- Job: joins the right hip drive of a child's walking exoskeleton to the frame behind the pelvis, and sets the hip width.
- Datum: the hip axis, and the drive's inner face, 172 mm from the body's middle and adjustable from 152 to 187 mm.
- Drive: four M5 threads, 82 and 106 mm above the axis, 21 mm before and behind it.
- Rear frame: a guideway 60.5 mm high, centred 138 mm above the axis, its floor 128 mm behind it. Two M6 clamp screws stand 62 and 92 mm from the middle.
- Side cover outside: two M3 screws 150 mm up, 2 mm before and 70 mm behind the axis.
- Hip pad's shell inside: two M4 screws 122 mm up, at the axis and 46 mm behind it.
- The child's hip lies against the inside, so no drive screw may stand proud there.
- Load: 154 N upward at the hip, with 35 Nm about its axis.
- 40 a year, indoors.

The drive sits at the side and the clamp behind, so one plate turning a corner joins them without a bolted joint. I laser-cut it from 8 mm 5052-H32 and bend it once through 90°. The inside radius is 30 mm, which this alloy takes cold.

The band is 60 mm high to run in the guideway. The load twists the rear leg with 154 N × 0.13 m + 35 Nm = 55 Nm. Beside the clamp slot, two strips 26.8 mm high carry it: 55,000 / (2 × 0.27 × 26.8 × 8²) = 59 MPa of shear, which is modest for this plate.

A tab 60 mm wide drops to 72 mm above the axis and carries the four drive screws. They are countersunk from inside, so the child's side stays flat. A 6.4 mm slot in the rear leg has its end centres 65 mm apart: 30 mm between the clamp screws plus 35 mm of travel. The front edge also has four shallow 5 mm holes. Anodising finishes it.

The model, in CadQuery:

```python
"""Right pelvic arm."""

import math
import cadquery as cq

HIP_HALF = 172
WIDTH_RANGE = (152, 187)
CLEAR = {3: 3.4, 4: 4.5, 5: 5.5, 6: 6.6}
SINK = 2.24  # head of an ISO 10642 screw, in diameters
MOUNT_HOLES = [(x, y) for x in (82, 106) for y in (-21, 21)]
PELVIC_COVER_SCREWS = [(150, 2), (150, -70)]
PELVIC_T, PELVIC_BAND, PELVIC_FRONT, PELVIC_BEND_R, PELVIC_END, PELVIC_TAB = 8, (108, 168), -36, 30, 22, (72, 60)
EDGE_HOLES, EDGE_HOLE = (116, 129, 142, 155), (5, 4)  # in the arm's front edge: heights; diameter, depth
BACK_Y = 114
BACK_T = 6
FRAME_WEB = 8
PELVIC_Y = BACK_Y + BACK_T + FRAME_WEB
PELVIC_MID = sum(PELVIC_BAND) / 2
WIDTH_LOCKS = (62, 92)
FLAP_BACK = 70
FLAP_Z = 122
FLAP_SCREWS = (24, 70)

WIDTH_SLOT = [width - x for x, width in zip(WIDTH_LOCKS, WIDTH_RANGE[::-1])]
PELVIC_MOUNTS = [(y, x) for x, y in MOUNT_HOLES]
PELVIC_COVER_HOLES = [(-y, x) for x, y in PELVIC_COVER_SCREWS]
FLAP_HOLES = [(FLAP_BACK - x, FLAP_Z) for x in FLAP_SCREWS]


def pelvic_side():
    (low, high), (foot, width) = PELVIC_BAND, PELVIC_TAB
    bend_x = PELVIC_Y - PELVIC_BEND_R
    # x, y, corner radius
    corners = [
        (bend_x, low, 0),
        (bend_x, high, 0),
        (PELVIC_FRONT, high, 6),
        (PELVIC_FRONT, low - 6, 10),
        (-width / 2, foot, 10),
        (width / 2, foot, 10),
        (width / 2 + 14, low, 12),
    ]
    side = cq.Workplane("XY").polyline([(x, y) for x, y, _ in corners]).close().extrude(PELVIC_T)
    for x, y, radius in corners:
        if radius:
            side = side.edges(cq.selectors.NearestToPointSelector((x, y, PELVIC_T / 2))).fillet(radius)
    return side


def pelvic_back():
    """The bend and the plate behind it."""
    low, high = PELVIC_BAND
    inner, outer = PELVIC_BEND_R, PELVIC_BEND_R + PELVIC_T
    x, z = PELVIC_Y - PELVIC_BEND_R, outer  # centre of the bend
    end = HIP_HALF - PELVIC_END
    c = math.sqrt(0.5)
    back = (
        cq.Workplane("XZ", origin=(0, low, 0))
        .moveTo(x, PELVIC_T)
        .lineTo(x, 0)
        .threePointArc((x + outer * c, z - outer * c), (x + outer, z))
        .lineTo(x + outer, end)
        .lineTo(x + inner, end)
        .lineTo(x + inner, z)
        .threePointArc((x + inner * c, z - inner * c), (x, PELVIC_T))
        .close()
        .extrude(low - high)
        .edges("|X and >Z")
        .fillet(4)
    )
    width_slot = (
        cq.Workplane("YZ", origin=(PELVIC_Y, 0, 0))
        .center(PELVIC_MID, sum(WIDTH_SLOT) / 2)
        .slot2D(abs(WIDTH_SLOT[1] - WIDTH_SLOT[0]) + 6.4, 6.4, 90)
        .extrude(PELVIC_T)
    )
    return back.cut(width_slot)


def make_right_pelvic_arm():
    """Lies about the hip axis: X rearward, Y up, Z inward."""
    edge_holes = (
        cq.Workplane("YZ", origin=(PELVIC_FRONT, 0, 0))
        .pushPoints([(y, PELVIC_T / 2) for y in EDGE_HOLES])
        .circle(EDGE_HOLE[0] / 2)
        .extrude(EDGE_HOLE[1])
    )
    return (
        pelvic_side()
        .union(pelvic_back())
        .copyWorkplane(cq.Workplane("XY", origin=(0, 0, PELVIC_T)))
        .pushPoints(PELVIC_MOUNTS)
        .cskHole(CLEAR[5], 5 * SINK, 90)
        .pushPoints(PELVIC_COVER_HOLES)
        .cskHole(CLEAR[3], 3 * SINK, 90)
        .pushPoints(FLAP_HOLES)
        .hole(4)
        .cut(edge_holes)
    )


result = make_right_pelvic_arm()
```
